A spraying drone stands on two skids, and this part joins a skid to the frame. It leans out 21° from vertical. Measured down its axis from the frame rail's flat underside, a welded socket of 28.4 mm bore surrounds the first 48 mm, with an M4 cross bolt at 32 mm in the plane of the lean.

A tie bar's fitting of 28.3 mm bore is bolted on at 262 mm, square to that plane. The skid's axis lies at 486 mm. Its fitting has a 28.3 mm blind socket that starts to narrow 15 mm short of that axis, and a bolt 36 mm short of it, again in the plane of the lean. A hard landing puts 400 N upward on the foot. Plan for 2,000 a year, in mud and spray.

Because the leg leans, a vertical 400 N bends it. At the socket's mouth the lever is 157 mm, so the moment is 63 N m. A 28 x 1.5 mm tube in 6061-T6 has a section modulus of 785 mm³ and sees 80 MPa. At the upper bolt the hole lies in the bending plane. Even if the socket helped nothing, the stress there would be about 106 MPa, against a yield of some 240 MPa.

The top is mitred at 21° to bear flat on the rail, so the landing push goes into the rail and the bolt only retains the leg. The foot stands on the taper of its fitting, which makes the tube 472 mm long on its axis.

Three 4.5 mm cross holes take the M4 bolts. Sawing and drilling are all it needs, and it is anodised against spray.

The part in CadQuery (millimetres):

```python
"""Leg."""

import math
import cadquery as cq

ARM_Z = 488  # axis of the arms and of the frame
CLEAR = {3: 3.4, 4: 4.5, 5: 5.5, 6: 6.6}  # ISO 273 clearance holes
RAIL = 40
FRAME_BOTTOM = ARM_Z - RAIL / 2
LEG_D = 28
LEG_WALL = 1.5
LEG_LEAN = 21
LEG_BOLT = 32
SKID_D = 20
SKID_Z = 14
BAR_DROP = 262
TEE_WALL = 2.8
TEE_PLAY = 0.3
TEE_KNEE = 2
SKID_TEE = (SKID_D, 50, LEG_D, 54, 36)


def sin(degrees):
    return math.sin(math.radians(degrees))


def cos(degrees):
    return math.cos(math.radians(degrees))


LEG_SPAN = (FRAME_BOTTOM - SKID_Z) / cos(LEG_LEAN)  # rail to the skid's axis


def tee_floor(tee):
    """The floor of a tee's socket, from the axis of the tube that runs through."""
    return tee[0] / 2 + TEE_PLAY / 2 + TEE_WALL


LEG_L = LEG_SPAN - tee_floor(SKID_TEE) - TEE_KNEE + TEE_PLAY  # the leg stands on the taper of its socket

tube = (
    cq.Workplane("XY", origin=(0, 0, -LEG_L))
    .circle(LEG_D / 2)
    .circle(LEG_D / 2 - LEG_WALL)
    .extrude(LEG_L + LEG_D)
)

mitre = (
    cq.Workplane(cq.Plane(
        origin=(0, 0, 0),
        xDir=(cos(LEG_LEAN), 0, -sin(LEG_LEAN)),
        normal=(sin(LEG_LEAN), 0, cos(LEG_LEAN)),
    ))
    .rect(3 * LEG_D, 3 * LEG_D)
    .extrude(2 * LEG_D)
)

# holes through both walls of the tube
holes_x = (
    cq.Workplane("YZ")
    .pushPoints([(0, -LEG_BOLT), (0, SKID_TEE[4] - LEG_SPAN)])
    .circle(CLEAR[4] / 2)
    .extrude(LEG_D, both=True)
)
hole_y = (
    cq.Workplane("XZ")
    .center(0, -BAR_DROP)
    .circle(CLEAR[4] / 2)
    .extrude(LEG_D, both=True)
)

result = tube.cut(mitre).cut(holes_x).cut(hole_y)
```
